A hydraulic ram lifts one end of a 615 kg cart off its wheels by pushing a wheel carrier down to the floor. Design what holds the ram in the frame.

Datum: the ram's axis, and the frame's top face. Two 50 mm cross tubes lie in front and behind, their near faces at -80 and +110 mm. The ram stands on top with a 144 mm flange, four 10 mm bolts on an 80 mm square, and a 55 mm gland that reaches 10 mm below the flange. A 22 mm guide rod with an M10 thread in its end hangs below, 95 mm to the right. A deck lies on the frame's top face and covers that spot. A small sensor tab is welded underneath.

Worst load: the whole cart on this ram, 6 kN upward. 25 a year, in a wet greenhouse.

The ram pushes up on its bolts, so this is a plate in bending between two tubes. I make it 190 mm long to fill the gap, 260 mm wide, and 10 mm thick in S235, with its top level with the frame.

Simply supported, 6 kN at 80 and 110 mm from the tubes gives 278 Nm. Across the ram's axis the gland hole and the countersink leave 182 mm of width, so the stress is 92 MPa.

A 55.5 mm hole clears the gland. The four M10 holes are tapped in the plate, so the ram bolts on from above with no nuts to hold below. The guide rod's screw would lift the deck, so its 11 mm hole is countersunk to 22.4 mm. The 130 mm half width leaves 24 mm of plate beyond that countersink.

Laser cutting gives the outline; the threads and countersink are drilled in a jig. It is then welded in and powder-coated with the frame.

The part in OpenSCAD (millimetres):

```openscad
/* Near ram plate. */

$fn = 96;

CLEAR_10 = 11;  // ISO 273
SINK_D = 22.4;  // ISO 10642 M10
TUBE = 50;
DECK_TUBE_Y = 260;
MOUNT_Y = 500;
RAM_Y = 365;
PLATE_T = 10;
RAM_BOLTS = 80;
RAM_BOLT_D = 10;
GLAND_D = 55;
NEAR_PLATE_HALF = 130;
GUIDE_X = 95;

half = NEAR_PLATE_HALF;
front = DECK_TUBE_Y + TUBE / 2 - RAM_Y;
back = MOUNT_Y - TUBE / 2 - RAM_Y;
eps = 0.01;

// A box between those faces.
module block(x0, x1, y0, y1, z0, z1) {
    translate([x0, y0, z0])
        cube([x1 - x0, y1 - y0, z1 - z0]);
}

// A hole down through the plate; sink: a countersink's diameter.
module bore(at, d, sink = 0) {
    translate(at) {
        translate([0, 0, -PLATE_T - eps])
            cylinder(d = d, h = PLATE_T + 2 * eps);
        if (sink > 0)
            translate([0, 0, -sink / 2])
                cylinder(r1 = 0, r2 = sink / 2 + eps, h = sink / 2 + eps);
    }
}

difference() {
    block(-half, half, front, back, -PLATE_T, 0);

    bore([0, 0, 0], GLAND_D + 0.5);

    for (u = [1, -1], v = [1, -1])
        bore([u * RAM_BOLTS / 2, v * RAM_BOLTS / 2, 0], RAM_BOLT_D);

    bore([GUIDE_X, 0, 0], CLEAR_10, sink = SINK_D);
}
```
